Inside a vacuum capacitor, an electrode stands on three 2 mm tungsten rods, and each rod needs a connection to the electrode's flat tantalum disc, 0.6 mm thick. From the disc's face as datum, the rod ends at a nominal 0.5 mm, with some scatter from rod to rod, and the glass that seals the rod begins at 11.75 mm and must not be overheated when the joint is made. Each connection carries 9.3 A and its share of a 25 g electrode in any position, and it is heated to 1,400 °C in vacuum; the yearly need is 30,000.

The rods never end exactly level, and bending or trimming tungsten beside a finished glass seal is risky. A short tube that slides on the rod solves this: it is pushed until it stands flat on the disc, then welded to both.

It is sawn square from drawn tantalum tube and deburred. Tantalum matches the disc for welding and withstands the 1,400 °C heating.

The tube is 3.1 mm outside with a 0.5 mm wall. Its 2.1 mm bore slides on the 2 mm rod with 0.05 mm all round, close enough for a resistance weld across it. At 3.5 mm long it laps the rod by 3 mm when the rod ends 0.5 mm short. It also leaves 8.25 mm of bare rod between the weld and the glass.

The model, in build123d:

```python
"""Rod foot. Slides on its rod until it stands on the disc, so no rod has to be bent or cut to suit."""

from build123d import *

FOOT_D = 3.1
FOOT_T = 0.5
FOOT_H = 3.5
ON_BASE = (Align.CENTER, Align.CENTER, Align.MIN)

with BuildPart() as foot:
    Cylinder(FOOT_D / 2, FOOT_H, align=ON_BASE)
    Hole(FOOT_D / 2 - FOOT_T)

result = foot.part
```
